Design the spring that keeps a guide wheel on the bark of a palm while our harvester climbs. The wheel hangs on a 65 mm arm.

Wanted at the wheel:
- at least 75 N with the arm 17° inward of plumb
- at least 30 N at 40° inward
- no more than 160 N at 4.4° outward, the outer stop

Datum is the pivot, x away from the trunk, z up. The spring sits on a sleeve 16 mm across and 36 mm long, between fork sides 37 mm apart. Nothing may stand more than 15.5 mm from the axis, the legs excepted. One leg goes down at y = 15.6, measured along the pivot from the fork's middle, through a 5 mm wide slot in the deck, which lies from z = -16 to -20, and bears on the slot's end at x = 13.25. The other pushes on the arm's cross plate, 15.5 mm from the axis and between 12 and 29 mm along.

It works outdoors in humid air. Thirty a year.

A torsion spring coiled from spring steel wire fits round the sleeve and needs only two straight legs. Bare, this steel would rust in humid air and crack from the pits, so I have the spring blackened after coiling and then dipped in wax. The black layer alone keeps little water out; it holds the wax, which does. The film wears first where the legs bear on the deck and the cross plate, and the spring is waxed again when it does.

I take 4.5 mm wire, which passes the 5 mm slot, on a mean diameter of 22 mm with about 6.5 turns. The rate is E d⁴/(64 D n) = 206,000 × 410/(64 × 22 × 6.5) = 9.2 N m a radian, or 0.16 N m a degree.

Wound 34° at the 17° position, it gives 5.4 N m, or 88 N at the wheel. At 40° inward 36 N is left. At the outer stop it holds 8.9 N m, or 137 N, and the wire sees 32 M/(π d³) = 995 MPa before the coil's curvature is counted. That adds a factor of 1.18 and makes it about 1,170 MPa. Patented wire to EN 10270-1, grade SH, has a strength near 1,700 MPa at this size and bears it; the soft grades would take a set.

The coil is 26.5 mm outside and 17.5 mm inside. It tightens under load but stays clear of the sleeve. A 4.8 mm pitch keeps the turns apart, and the coil is just under 36 mm long. Legs of 26 mm reach 6 mm below the deck.

The program draws the spring as fitted at 17°, already wound 34°. It must be coiled with 34° less wrap, 6.41 turns in all, so that its free legs spread 31° apart. Coiled as drawn, it would not push at 17° at all.

CAD program (build123d, mm):

```python
"""Guide torsion spring, drawn as fitted with the arm 17 degrees inward: it is already wound 34 degrees.

The coil's axis is z, which runs toward the brief's -y from y = 15.6. x is the brief's x, and y is up.
"""

from math import asin, atan2, degrees, hypot, sqrt
from build123d import *

TRUNK_D = 250
SPRING_LEG = 30


def splay(seat, coil, leg=SPRING_LEG):
    """The angle between a spring's leg and the web that its tip bears on; coil is the outer radius."""
    return degrees(asin(seat / hypot(leg, coil)) - atan2(coil, leg))


GUIDE_R = 168
GUIDE_L = 65
GUIDE_D = 48
GUIDE_ROW = 7
GUIDE_BARREL = 12
GUIDE_REACH = sqrt(((TRUNK_D + GUIDE_BARREL) / 2) ** 2 - GUIDE_ROW**2) + (GUIDE_D - GUIDE_BARREL) / 2
GUIDE_LEAN = degrees(asin((GUIDE_R - GUIDE_REACH) / GUIDE_L))
GUIDE_CRANK = 25
GUIDE_SPRING_SEAT = 15.5
GUIDE_WIRE = 4.5  # spring steel, blackened and waxed after coiling
GUIDE_COIL_R = 11
GUIDE_TURNS = 6
GUIDE_PITCH = 4.8
GUIDE_LEG = 26
GUIDE_SPLAY = splay(GUIDE_SPRING_SEAT, GUIDE_COIL_R + GUIDE_WIRE / 2, GUIDE_LEG)
GUIDE_WRAP = 360 * GUIDE_TURNS + 180 + GUIDE_CRANK - GUIDE_LEAN - GUIDE_SPLAY
GUIDE_COIL_L = GUIDE_PITCH * GUIDE_WRAP / 360
hand = 1
wire = GUIDE_WIRE
r = GUIDE_COIL_R
pitch = GUIDE_PITCH
length = GUIDE_COIL_L
leg = GUIDE_LEG

with BuildPart() as p:
    with BuildLine():
        coil = Helix(pitch, length, r, lefthand=hand < 0)
    with BuildSketch(Plane(coil @ 0, z_dir=(0, hand, 0))):
        Circle(wire / 2)
    sweep(path=coil, is_frenet=True)
    for end in p.faces().filter_by(GeomType.PLANE):
        extrude(end, leg)

result = p.part
```
